When a driverless pallet truck backs under a pallet, the pallet must come to rest against a stop between the two forks, whose inner sides are 240 mm apart, and not against the plastic cover, which begins 102 mm above the floor and lies 2 mm behind the stop. Four steel pads with M8 threads carry it, 90 mm to each side of the centreline at heights of 34 and 86 mm, each 40 wide and 24 high; two sensors look forward through it, 24 mm to each side at a height of 52, and it must take an M12 towing eye on the centreline. The pallet's 90 mm centre block and its deck push with up to 3 kN, at any height up to 172 mm since the pallet may be raised; 300 a year.

A flat plate does all of this. It is 224 wide, which leaves 8 mm to each fork, and runs from 20 to 178 mm above the floor, so a raised deck still meets steel.

The worst push comes high up, above the pads, which end at 98 mm. At 172 mm, 3 kN bends the plate by 222 N m. Only the two upper pads hold it there, so count no more than their 80 mm of width: over 80 × 8² / 6 = 853 mm³ that is 260 MPa. S355 yields at 355 MPa, so 8 mm is enough, by a factor of 1.36, and it gives the towing eye 8 mm of thread.

The M12 hole lies at 86 mm, level with the upper pads. The sensors look through 26 mm holes. The M8 screws are countersunk, so nothing stands out to catch a block.

It is laser-cut, drilled and tapped, with corners of 10 mm radius. Tumbling breaks its edges before powder coating, because hands reach in here.

The part in FreeCAD (millimetres):

```python
"""Heel plate. The pallet's centre block and deck stop here, lowered or raised. The pallet sensors look through it, and a towing eye screws into it.

Drawn lying on its back: X runs from the centreline, Y is the height above the floor, and the side toward the pallet is on top.
"""

import FreeCAD as App
import Part
from FreeCAD import Vector

SIDES = (-1, 1)
CLEAR = {3: 3.4, 4: 4.5, 5: 5.5, 6: 6.6, 8: 9.0}
HEEL_HALF = 112
HEEL_LOW = 20
HEEL_TOP = 178
HEEL_T = 8
HEEL_SCREWS, HEEL_EYE, TOW_THREAD, TOW_Z = [(s * 90, z) for s in SIDES for z in (34, 86)], 26, 12, 86
PALLET_SENSOR_X, PALLET_SENSOR_Z = 24, 52  # they face the pallet's centre block


def cut_holes(shape, points, d):
    return shape.cut([Part.makeCylinder(d / 2, HEEL_T, Vector(x, y, 0)) for x, y in points])


def sink(shape, tool, places):
    """Cuts a hole, drawn from z = 0 downward, at each place."""
    return shape.cut([tool.translated(place) for place in places])


def countersunk(size, depth, sunk=0.0):
    """For ISO 10642."""
    r, top = CLEAR[size] / 2, 1.12 * size + sunk
    head = Part.makeCone(r, top, top - r, Vector(0, 0, r - top))
    shank = Part.makeCylinder(r, depth - (top - r), Vector(0, 0, -depth))
    return head.fuse(shank)


p = Part.makeBox(2 * HEEL_HALF, HEEL_TOP - HEEL_LOW, HEEL_T, Vector(-HEEL_HALF, HEEL_LOW, 0))
p = p.makeFillet(10, [e for e in p.Edges if e.BoundBox.ZLength > HEEL_T / 2])
p = cut_holes(p, [(side * PALLET_SENSOR_X, PALLET_SENSOR_Z) for side in SIDES], HEEL_EYE)
p = cut_holes(p, [(0, TOW_Z)], TOW_THREAD)
p = sink(p, countersunk(8, HEEL_T), [Vector(x, z, HEEL_T) for x, z in HEEL_SCREWS])

result = p.removeSplitter()
Part.show(result)
```
